Floor of the tugger's welded frame, 200 a year, indoor use. Datum: rear axle's middle, x forward; underside 48 above the floor.

- Bumper foam wraps a bowed front: x 1,008 at the middle, half widths 252 at x 958, 333 at 858, 346 at 708.
- The steered unit, radius 203, drops out at x 730.
- Welded on top: side webs at y 240 to 250, x 840 to −100; cross webs at x 390 and 85; rear plate at x −100 to −120; cover tabs out to y 343 at x 348 and 168. Jack pads go under x 620, y 290.
- Battery 280 × 464, 58 kg, centred at x 237.
- Rear tyres, radius 105, start at y 260.
- M6 screws from above: (980, 193), (949, 90), (690, 284), (430, 288). From below, M5: (820, 294), (770, 294). M10 for pads: (880, 212). All mirrored.

Tow pull is 2,400 N. Weight at the tail costs grip.

Everything mounts on one face or the other, so this is a flat profile: 20 mm S235, plasma-cut, then drilled and tapped. The thickness holds the M6 threads, with no nuts below.

A 410 mm opening lets the steered unit drop out with 2 mm to spare all round. Toward the tail the plate narrows to 514 mm, which keeps its edges 3 mm inside the rear tyres.

Two windows take weight out of the tail. The one under the battery is 220 × 404, so the battery still stands on a 30 mm rim. The other, 140 × 404, lies between the rear wheels. Beside it 2 × 55 × 20 = 2,200 mm² remains; if the plate took the whole pull alone, that is 2,400 / 2,200 = 1.1 MPa.

At the two front bumper screws the bowed edge runs close to the holes, so a 9 mm radius ear surrounds each.

The part in CadQuery (millimetres):

```python
"""Base plate. Here x runs from the rear axle toward the tail, so the brief's x changes its sign; z = 0 is the underside."""

import math
import cadquery as cq

base_row = (-1008, 347, 78, -6)  # plan of the base plate, behind 32 of the bumper's foam
front_open = -340
dimple = (-980, 193)
apron_screws = [(-430, 288), (-690, 284), (-949, 90)]
plate_t = 20
web_t = 10
web_y, web_x = 240, (-840, 100)  # inner faces and ends of the side webs
steer_x, swing_r = -730, 205
pad_at = (-880, 212)
battery_x = -237
base_windows = [(220, 404, 30, (battery_x, 0)), (140, 404, 30, (10, 0))]
scanner_at, scanner_pitch = (-795, 294), 50
clevis_x = web_x[1] + plate_t

CLEAR = {5: 5.5, 10: 11}


def both(points):
    """Each point and its mirror image."""
    return [(x, side * y) for x, y in points for side in (-1, 1)]


def row_point(row, open_x, t):
    """A point of a row: t runs from -1 at its left end, through the middle, to 1."""
    x, half, corner, taper = row
    d = abs(open_x - x) * t * t * (0.3 + 0.7 * t * t)
    y = half * math.sqrt(1 - math.exp(-d / corner)) * (1 - taper / 100 * math.exp(-(d / 220) ** 2))
    return x + math.copysign(d, open_x - x), math.copysign(y, t)


scanner_screws = both([(scanner_at[0] + k * scanner_pitch / 2, scanner_at[1]) for k in (-1, 1)])

# The front of the base plate, with an ear under each dimple of the bumper
front = (
    cq.Workplane("XY")
    .spline([row_point(base_row, front_open, i / 24) for i in range(-24, 25)], parameters=list(range(49)))
    .close()
    .extrude(plate_t)
    .pushPoints(both([dimple]))
    .circle(9)
    .extrude(plate_t)
)

side = [(-370, 346), (-128, 346), (-128, web_y + web_t + 7), (clevis_x + 6, web_y + web_t + 7)]
rear = (
    cq.Workplane("XY")
    .polyline(side + [(x, -y) for x, y in reversed(side)])
    .close()
    .extrude(plate_t)
    .edges("|Z").edges(">>X[1]").fillet(10)
    .edges("|Z").edges(">X").fillet(6)
)

result = (
    front.union(rear)
    .pushPoints([(steer_x, 0)]).circle(swing_r).cutBlind(plate_t)
    .pushPoints(both([dimple, *apron_screws])).circle(6 / 2).cutBlind(plate_t)
    .pushPoints(scanner_screws).circle(CLEAR[5] / 2).cutBlind(plate_t)
    .pushPoints(both([pad_at])).circle(CLEAR[10] / 2).cutBlind(plate_t)
)

for width, height, radius, at in base_windows:
    window = cq.Workplane("XY").center(*at).rect(width, height).extrude(plate_t).edges("|Z").fillet(radius)
    result = result.cut(window)
```
